This seal first keeps damp out of a stored radiator, under a steel closing plate. Later it seals the same flange to the tank's valve.

- Flange face: 150 mm square, bore 82.9 mm, four holes on a 160 mm circle, on the diagonals.
- In storage: four M12 bolts at 10 Nm, and a closing plate 5 mm thick.
- On the tank: M16 studs on the same circle. The seal should stay on the studs by itself while the radiator is brought up.
- It must not reach into the oil bore.
- Mineral oil up to 105 °C, 2 bar, and full vacuum.
- Both faces are flat, without a groove.
- 12,000 a year.

Hot mineral oil points to nitrile rubber, and flat faces without a groove point to a plain sheet gasket. At this number a steel-rule die cuts it in one stroke.

It covers the whole 150 mm square, so it lines up with the flange by eye. The bore is 95 mm, about 6 mm back from the flange's edge all round. It needs that room because the bolts squeeze the sheet from 5 to about 4.3 mm. Rubber keeps its volume, so the inner half of the ring, some 14 mm wide at the middle of each side, pushes its edge inwards by about 14 × 0.7 / 4.3 = 2.3 mm. Friction holds the two faces back, so at mid-thickness the edge bulges half as far again, about 3.5 mm. The flange's 18 mm holes also let it sit 1 mm off centre on the studs. That makes 4.5 mm, and the other 1.5 mm are for the corners, where the ring is wider. A bore of 85 mm, only 1 mm back, would let the rubber at least 1.5 mm into the oil bore. Between bore and bolt holes there are 24.5 mm of sealing width.

The holes are 16 mm. M12 bolts pass easily, and M16 studs fill them, so the gasket stays up when it is pushed on. I choose 5 mm of thickness so that light bolts can still press it all round under a plate that bends a little. Nothing stops the squeeze, so the fitter must keep to the torque.

CAD program (FreeCAD, mm):

```python
"""Gasket."""

import FreeCAD as App
import Part
from FreeCAD import Vector
from math import sqrt

FLANGE = 150
FLANGE_R = 4
BOLT_CIRCLE = 160
BOLT_SQUARE = BOLT_CIRCLE / sqrt(2)
GASKET_T, GASKET_BORE = 5, 95  # room for the rubber that the bolts squeeze inwards
GASKET_HOLE = 16  # also pushes over the tank's M16 studs

plate = Part.makeBox(FLANGE, FLANGE, GASKET_T, Vector(-FLANGE / 2, -FLANGE / 2, 0))
corners = [
    e for e in plate.Edges
    if e.BoundBox.ZLength > GASKET_T / 2
]
plate = plate.makeFillet(FLANGE_R, corners)

holes = [
    Part.makeCylinder(GASKET_HOLE / 2, GASKET_T, Vector(x, y, 0))
    for x in (-BOLT_SQUARE / 2, BOLT_SQUARE / 2)
    for y in (-BOLT_SQUARE / 2, BOLT_SQUARE / 2)
]
bore = Part.makeCylinder(GASKET_BORE / 2, GASKET_T)

result = plate.cut(holes + [bore])
Part.show(result)
```
